Four identical pillars hold the electronics deck of a hospital robot above its chassis plate, and the whole upper body stands on that deck. The chassis plate is 6 mm thick and the deck 4 mm; their facing surfaces must be 191 mm apart, and both have 9 mm holes on each pillar's axis for M8 x 20 screws. On a ramp or in a hard stop, one pillar takes up to 350 N along its axis and 35 N across it. Cables pass nearby, so it must stay within 13 mm of its axis. The space is dry and indoors. We need 1,200 a year.

The length is given and the load is small, so the screws set the section. I take 20 mm drawn bar in 6061-T6, cut, faced and tapped on a lathe. An M8 thread leaves 6 mm of wall all round, and the end face reaches well beyond the plates' 9 mm holes.

With both ends clamped, 35 N across 191 mm bends each end with 35 x 95.5 = 3.3 N m. That is about 4 MPa at the tapped section, far below what the alloy bears.

Both threads are 20 mm deep, with the drill running three pitches further. An M8 x 20 screw engages 14 mm through the chassis and 16 mm through the deck, and never reaches the bottom. Both ends are alike, so a pillar can't be fitted upside down. A 0.5 mm chamfer keeps burrs off the seats. Facing both ends square and to one length matters most, because four pillars set the deck level.

CAD program (build123d, mm):

```python
"""Base pillar."""

import math
from build123d import *

WALL = 3  # all formed covers
HEM = 262
CHASSIS_Z = 68
CHASSIS_T = 6
CHASSIS_TOP = CHASSIS_Z + CHASSIS_T
LOW_DECK_Z = HEM + WALL
PITCH = {3: 0.5, 4: 0.7, 5: 0.8, 6: 1, 8: 1.25}
UNDER = (Align.CENTER, Align.CENTER, Align.MAX)
CUT = Mode.SUBTRACT
DOWN = Rot(180, 0, 0)  # z turned to -z


def sin(angle):
    return math.sin(math.radians(angle))


def cos(angle):
    return math.cos(math.radians(angle))


def path(points, closed=False):
    """Lines through the points, with an arc wherever a point gives a radius."""
    spots, stops = [Vector(*p[:2]) for p in points], []
    for k, (spot, p) in enumerate(zip(spots, points)):
        if len(p) > 2 and p[2] > 0 and (closed or 0 < k < len(points) - 1):
            back, on = (spots[k - 1] - spot).normalized(), (spots[(k + 1) % len(spots)] - spot).normalized()
            half = back.get_angle(on) / 2
            leg = p[2] * cos(half) / sin(half)
            stops.append((spot + back * leg, spot + (back + on).normalized() * (p[2] / sin(half) - p[2]), spot + on * leg))
        else:
            stops.append((spot,))
    edges = []
    for k, stop in enumerate(stops):
        if len(stop) > 1:
            edges.append(Edge.make_three_point_arc(*stop))
        following = stops[(k + 1) % len(stops)][0]
        if (closed or k < len(stops) - 1) and (following - stop[-1]).length > 1e-6:
            edges.append(Edge.make_line(stop[-1], following))
    return Wire(edges)


def outline(points):
    face = Face(path(points, closed=True))
    return face if face.normal_at().Z > 0 else -face


def bore(places, d, depth, above=0):
    """Holes down from each place."""
    with Locations(*[place * Pos(0, 0, above) for place in places]):
        Cylinder(d / 2, depth + above, align=UNDER, mode=CUT)


def tapped(places, d, depth, blind=False):
    """A blind hole is drilled three pitches deeper than its thread."""
    bore(places, d, depth, above=0 if blind else 1)
    if blind:
        bore(places, d - PITCH[d], depth + 3 * PITCH[d])


def spin(section):
    """Turns a closed section of (r, z) about z."""
    revolve(Plane.XZ * outline(section), Axis.Z)


BASE_PILLAR = (20, LOW_DECK_Z - CHASSIS_TOP, 8)


def pillar_section(d, length):
    return [(0, 0), (d / 2 - 0.5, 0), (d / 2, 0.5), (d / 2, length - 0.5), (d / 2 - 0.5, length), (0, length)]


def pillar(d, length, thread):
    with BuildPart() as part:
        spin(pillar_section(d, length))
        tapped([Pos(0, 0, length), DOWN], thread, 2.5 * thread, blind=True)
    return part.part


result = pillar(*BASE_PILLAR)
```
